Job: separate a transformer's lower yoke from its steel frame, and spread the clamping force over the stacked sheets.

Interfaces, from the yoke's middle:
- The yoke's side face is 935 long and 115 high.
- Frame plates lie parallel to it, 12 away.
- Six tapes, each 30 wide and 1 thick, wrap the yoke and this part at x = ±75, ±205 and ±335. Each presses with 3 kN in all, half at the upper edge and half at the lower.

The yoke is earthed at one point only, so no second path to the frame may form. It runs warm for decades in indoor air. Two go into each product, 600 a year.

The liner must insulate and also stay stiff under a steady squeeze, so it is glass epoxy laminate, G10. It is sawn from strip, because a laser would leave a burnt edge that could track.

One board covers the whole yoke face, 935 × 115, and its 12 thickness fills the space to the frame. A single long board carries pressure across the sheet joints, where separate pads would leave edges.

The tapes pull only where they turn, at the two long outer edges. These are rounded to 4 mm so that the glass isn't cut, and the inner two match them. Each tape puts 1.5 kN on an edge: over 30 × 4 mm that is 12.5 MPa, which the laminate carries easily.

The part in build123d (millimetres):

```python
"""Lower yoke liner. x = 0 is the yoke's middle, y = 0 the middle of the board's thickness, and z = 0 its lower edge, 57.5 below the yoke's middle."""

from build123d import *

LIMB_PITCH = 410
CLAMP_Y = 170
TIE_T = 6
LIMB_W, STACK_T, CORE_DUCT = 115, 137, 30
CORE_X = LIMB_PITCH + LIMB_W / 2
CORE_Y = CORE_DUCT / 2 + STACK_T
LOWER_LINER_H = LIMB_W
LINER_T = CLAMP_Y - TIE_T - CORE_Y
BAND_R = 4
height = LOWER_LINER_H

with BuildPart() as liner:
    with BuildSketch(Plane.YZ):
        RectangleRounded(LINER_T, height, BAND_R, align=(Align.CENTER, Align.MIN))
    extrude(amount=CORE_X, both=True)

result = liner.part
```
